- Carries a ceramic pressure cell on a stainless steel flange and leads gas up to it.
- Datum z = 0: a shoulder in the flange, at the bottom of a well 5.5 across and 19.5 deep.
- Below the shoulder: a bore 4 across and 2 long, open to the vacuum, where the leak-tight steel joint must lie.
- Above: an alumina stem 3.94 across, with a 2 mm gas bore. Its end lies at z = 16.5 and its 7 mm head starts at z = 20.
- The ceramic joint is made at about 900 °C and needs a gap near 0.03 per side.
- Heat from making the steel joint, and strain in the flange, must not reach the ceramic.
- Load: 4 bar inside. Leak rate under 1e-9 mbar l/s.
- 10,000 needed yearly.

The ceramic joint decides the material. Kovar shrinks nearly as alumina does after brazing, and gold-copper braze wets it bare. The part is round throughout, so it is turned from bar.

Its top has a counterbore 4 mm across and 2.5 mm deep, leaving 0.03 mm around the stem for braze. At 4 bar the stem is pushed out with 0.4 × 12.6 = 5 N, spread over about 31 mm² of joint. The sleeve ends at z = 19, 1 mm below the ceramic head.

A tail 3.95 mm across enters the flange's bore, and the shoulder above it sets the height. The weld at the tail's end lies 18.5 mm from the braze. In between, the body is 4.8 mm across and stands 0.35 mm clear of the well, so heat and strain enter only at the foot. The 3 mm gas bore leaves the body a wall of 0.9 mm.

The part in OpenSCAD (millimetres):

```openscad
// Cell sleeve. It shrinks as the ceramic does, and stands free in the flange's well, so that neither the weld's heat nor strain in the flange reaches the ceramic stem in its top.

$fn = 96;

WELD_Z = 16;
SLAB_Z = 18;
SLAB_H = 15;
COLLAR_T = 1;
SPIGOT_H = 3.5;
WELL_H = 19.5;
CAN_Z = SLAB_Z + SLAB_H + COLLAR_T;
SPIGOT_TOP = CAN_Z + SPIGOT_H;
WELL_Z = SPIGOT_TOP - WELL_H;
SLEEVE_TAIL = 3.95;
SLEEVE_BORE = 3;
SLEEVE_D = 4.8;
BRAZE_BORE = 4;
SLEEVE_H = 19;
BRAZE_LAP = 2.5;
TAIL_H = WELL_Z - WELD_Z;
eps = 0.01;

module sleeve() {
    difference() {
        union() {
            cylinder(d = SLEEVE_D, h = SLEEVE_H);
            translate([0, 0, -TAIL_H])
                cylinder(d = SLEEVE_TAIL, h = TAIL_H + eps);
        }
        translate([0, 0, -TAIL_H - eps])
            cylinder(d = SLEEVE_BORE, h = TAIL_H + SLEEVE_H + 2 * eps);
        translate([0, 0, SLEEVE_H - BRAZE_LAP])
            cylinder(d = BRAZE_BORE, h = BRAZE_LAP + eps);
    }
}

sleeve();
```
